A surgical robot's endoscope passes through two sleeves in an unsterile arm. After the arm is draped, a nurse closes the lower end of each sleeve with this part, which becomes the mouth that the endoscope leaves by.

- Sleeve end: M14×1 thread, 4 mm long below the arm's face, then a plain 12.6 mm nose about 2 mm long whose end is a cone, 20° from flat.
- It must seal on that cone, cover the whole sleeve end, and clamp the drape's edge against the arm's face.
- The endoscope is 9.96 mm across and slides and turns freely.
- One arm face is only 19 mm across, and nothing should overhang it.
- It must not conduct electricity to the arm.
- Fitted by gloved hand, without tools; steamed before each operation.
- 40 a year, two on each system.

Steam, insulation and a thread that is used at every operation point to PPSU. At 40 a year I turn it from bar.

The outside is 19 mm, flush with the smaller arm face, which leaves 2.5 mm of wall round the thread. At 7.2 mm long, and 1 mm more with its washer, it can be held between finger and thumb, and the lower outer edge has a 1 mm chamfer. A smooth outside would slip in wet gloves, so twelve rounded grooves are milled along it with a 3 mm cutter. They are 0.5 mm deep, and leave 2 mm of that wall.

The thread ends 4 mm below the arm's face, to match the sleeve. Below it the 13 mm core hole runs on to 6 mm for the sleeve's plain nose, and ends in the cone of a 140° drill point. That is the 20° seat the sleeve needs, so the drill that opens the core also cuts the seal face. The upper face clamps the drape. If face and cone reached their seats at the same moment, though, the drape would hold the cone open by at least its own thickness, and the cone wouldn't seal. So the upper face stays 0.8 mm short of the arm, which leaves 3.2 mm of thread, and a soft silicone washer, 14.5 mm inside, 18 mm outside and 1 mm thick, is glued to it with silicone adhesive, which bears steam too. The washer gives way by 0.2 mm and the drape's thickness, and so presses on the drape while the cone closes. It is a piece of its own, and the program leaves it out.

The mouth is 10.6 mm, 0.3 mm clear of the endoscope all round. The lip under the cone is still about 1.5 mm thick.

CAD program (CadQuery, mm):

```python
"""Scope cap nut."""

import cadquery as cq

CAP_NUT = (19, 8)  # outside, and how far it reaches below the arm's face, which is at z = 0
CAP_THREAD = 4
CAP_PITCH = 1
CAP_GAP = 0.8  # from the arm's face to the nut's, for the drape and a glued silicone washer 14.5 x 18 x 1, which isn't drawn
CAP_GROOVES = (12, 0.5, 1.5)  # for wet gloves: number, depth and radius
BORE = 10.6  # the nut's mouth
SLEEVE = 14  # the outside diameter of the thread


def tap(size, depth, pitch):
    """The cutter for a blind tapped hole down from z = 0, with its drill point."""
    core = round(size - pitch, 1)
    drilled = depth + 2 * pitch
    return (
        cq.Workplane("XZ")
        .polyline([
            (0, 0),
            (size / 2, 0),
            (size / 2, -depth),
            (core / 2, -depth),
            (core / 2, -drilled),
            (0, -drilled - 0.182 * core),
        ])
        .close()
        .revolve(360, (0, 0), (0, 1))
    )


outside, length = CAP_NUT
count, deep, r = CAP_GROOVES

nut = (
    cq.Workplane("XY", origin=(0, 0, -length))
    .circle(outside / 2)
    .extrude(length - CAP_GAP)
    .faces("<Z").edges().chamfer(1)
    .faces(">Z").workplane().hole(BORE)
    .cut(tap(SLEEVE, CAP_THREAD, CAP_PITCH))
)

grooves = (
    cq.Workplane("XY")
    .polarArray(outside / 2 - deep + r, 15, 360, count)
    .circle(r)
    .extrude(-2 * length)
)

result = nut.cut(grooves)
```
